The yaw motor of a robotic couch sits on a gear case and must drive the farthest of three gears on one axis, 90 mm from its own. Measured from the motor's mounting face into the case, its 19 mm shaft with a 6 mm key runs from a shoulder at 4 mm to an end at 40 mm that has an M6 thread; the gear to be driven has 72 teeth of module 2 at 72 to 86 mm, while two others of the same 148 mm tip diameter, at 22 to 36 and 46 to 60 mm, must not be touched, and the case's cover lies at 92 mm, with a recess 20 mm across and 7 mm deep in line with the motor's shaft. Torque is 7.1 N m both ways at 580 rpm, in grease; no press force may go through the motor's bearings. Twenty a year.

At 90 mm centres and module 2 the two gears share 90 teeth, so this one has 18 and the ratio is 4. Its teeth are 18 mm wide and overlap the wheel's by 2 mm at each end.

To get there it must pass the other two wheels. A 30 mm hub leaves 90 − 74 − 15 = 1 mm to their tips, so it can't be thicker. The piece is 84 mm long, from the motor's shoulder to 88 mm.

The bore is 19.02 mm and slides onto the shaft. A long M6 screw and an end washer draw the pinion against the shoulder. The keyway leaves about 3 mm of steel under the tooth roots.

The weak point is overhang: the tooth force, 7.1 / 0.018 = 390 N, acts 39 mm beyond the shaft's end. I accept that at this load. The steel is 16MnCr5, hobbed, hardened and ground.

CAD program (build123d, mm):

```python
"""A6 pinion, on the yaw motor. z = 0 is its toothed end, 88 mm from the motor's mounting face, and z runs toward the motor."""

import math
from functools import cache
from itertools import pairwise
from typing import NamedTuple
from build123d import *

LEAD = 0.8  # chamfer that leads into a seat
BREAK = 0.5  # chamfer on turned edges, and on cut ones that a hand meets


def polar(radius, angle):
    return radius * math.cos(math.radians(angle)), radius * math.sin(math.radians(angle))


class Seat(NamedTuple):
    """A round recess in a face, with a lead-in; an island in its middle stays standing."""
    face: Plane
    d: float
    depth: float
    island: float = 0
    lead: float = LEAD


def machine(*cuts):
    """Cuts holes and seats into the part being built."""
    for cut in cuts:
        if isinstance(cut, Seat):
            r, inner, lead = cut.d / 2, cut.island / 2, cut.lead
            mouth = [(r, -lead), (r + lead, 0)] if lead else [(r, 0)]
            with Locations(cut.face):
                add(revolved([(inner, -cut.depth), (r, -cut.depth), *mouth, (inner, 0)]), mode=Mode.SUBTRACT)
            continue
        steps = [(d / 2, depth) for d, depth in ((cut.d, cut.depth), (cut.thread, cut.thread_depth), (cut.head, cut.head_depth)) if d]
        if len(steps) > 1 and steps[0][1] == steps[1][1]:
            del steps[0]
        wall = [(0, -cut.depth), *((r, -z) for k, (r, depth) in enumerate(steps) for z in (depth, steps[k + 1][1] if k + 1 < len(steps) else 0))]
        if cut.cone:
            wall[-1:] = [(steps[-1][0], steps[-1][0] - cut.cone / 2), (cut.cone / 2, 0), (cut.cone / 2, 1)]
        with Locations(cut.face), Locations(*cut.points):
            add(revolved([*wall, (0, wall[-1][1])]), mode=Mode.SUBTRACT)


def revolved(profile, blend=0):
    """The solid of a half section (radius, z) about z; blend rounds its corners off the axis."""
    with BuildPart() as solid:
        with BuildSketch(Plane.XZ) as section:
            Polygon(*(profile if area(profile) > 0 else profile[::-1]), align=None)
            if blend:
                fillet([v for v in section.vertices() if v.X > 0.01], blend)
        revolve(axis=Axis.Z)
    return solid.part


def area(outline):
    return sum(a[0] * b[1] - a[1] * b[0] for a, b in pairwise([*outline, outline[0]])) / 2


def broken(profile, size=BREAK):
    """A half section, listed anticlockwise, with its outside corners chamfered."""
    out = []
    for a, b, c in zip([profile[-1], *profile], profile, [*profile[1:], profile[0]]):
        into, away = Vector(b) - Vector(a), Vector(c) - Vector(b)
        if b[0] > 0 and into.normalized().cross(away.normalized()).Z > 0.9 and min(into.length, away.length) > 1.9 * size:
            out += [tuple(round(v, 4) for v in Vector(b) + way.normalized() * size)[:2] for way in (-into, away)]
        else:
            out.append(b)
    return out


class Key(NamedTuple):
    """DIN 6885 form A; sunk is the depth of its seat in the shaft, room that of the keyway in the hub."""
    width: float
    height: float
    length: float
    sunk: float
    room: float


MOTOR_KEY = Key(6, 6, 20, 3.5, 2.8)


def cut_keyway(key, bore, start=-200):
    with Locations((0, 0, start)):
        Box(bore / 2 + key.room, key.width + 0.04, 400, align=(Align.MIN, Align.CENTER, Align.MIN), mode=Mode.SUBTRACT)


MODULE, BACKLASH = 2, 0.12


class Gear(NamedTuple):
    teeth: int
    face: tuple  # from z, to z
    profile: list
    bore: float
    key: Key = None
    holes: tuple = ()


def gear_blank(teeth, face, bore, hub=0, length=0):
    tip = MODULE * (teeth + 2) / 2
    back = [(hub / 2, face), (hub / 2, length), (bore / 2, length)] if hub else [(bore / 2, face)]
    return broken([(bore / 2, 0), (tip, 0), (tip, face), *back])


def gap_angle(module, teeth, radius, backlash):
    """Half the angle of an involute tooth gap at a radius, in degrees."""
    pressure, pitch_r = math.radians(20), module * teeth / 2
    roll = math.acos(min(1, pitch_r * math.cos(pressure) / radius))
    return math.degrees((math.pi * module / 4 + backlash / 2) / pitch_r - math.tan(pressure) + pressure + math.tan(roll) - roll)


@cache
def tooth_gap(teeth):
    root = MODULE * (teeth / 2 - 1.25)
    flank = [polar(r, gap_angle(MODULE, teeth, r, BACKLASH)) for r in (root + MODULE * h for h in (0.5, 1.4, 2.45))]
    foot = [(root, 0.1 * MODULE), (root + 0.12 * MODULE, 0.4 * MODULE), flank[0]]
    with BuildSketch() as gap:
        with BuildLine():
            for side in (1, -1):
                ThreePointArc(*[(x, side * y) for x, y in foot])
                ThreePointArc(*[(x, side * y) for x, y in flank])
            for x, y in (foot[0], flank[-1]):
                Line((x, y), (x, -y))
        make_face()
    return gap.sketch


class Motor(NamedTuple):
    frame: float
    body: float
    brake: float
    brakes: int
    pilot: float
    pcd: float
    screw: int
    shaft: float
    shoulder: float
    reach: float
    key: Key
    angled: bool = False  # its sockets face its rear end


MAIN_MOTOR = Motor(130, 145, 40, 1, 110, 145, 8, 19, 23, 48, MOTOR_KEY)
WRIST_MOTOR = Motor(108, 125, 39, 2, 95, 115, 8, 19, 4, 40, MOTOR_KEY, True)
PINION_BORE = MAIN_MOTOR.shaft + 0.02  # F7: it slides on, so that no press force goes through the motor's bearings
CASE_FRONT = 327
SHAFT_PINION_TEETH = 18
PINION_HUB = 30
PINION_STATIONS = (286, 265, 239)
PINION_FACES = (20, 18, 18)
SHAFT_PINIONS = [Gear(SHAFT_PINION_TEETH, (0, face), gear_blank(SHAFT_PINION_TEETH, face, PINION_BORE, PINION_HUB, CASE_FRONT - WRIST_MOTOR.shoulder - x), PINION_BORE, MOTOR_KEY) for x, face in zip(PINION_STATIONS, PINION_FACES)]
gear = SHAFT_PINIONS[2]

with BuildPart() as piece:
    add(revolved(gear.profile))
    if gear.key:
        cut_keyway(gear.key, gear.bore)
    machine(*gear.holes)
    with BuildSketch(Plane.XY.offset(gear.face[0])):
        with PolarLocations(0, gear.teeth):
            add(tooth_gap(gear.teeth))
    extrude(amount=gear.face[1] - gear.face[0], mode=Mode.SUBTRACT, clean=False)

result = piece.part
```
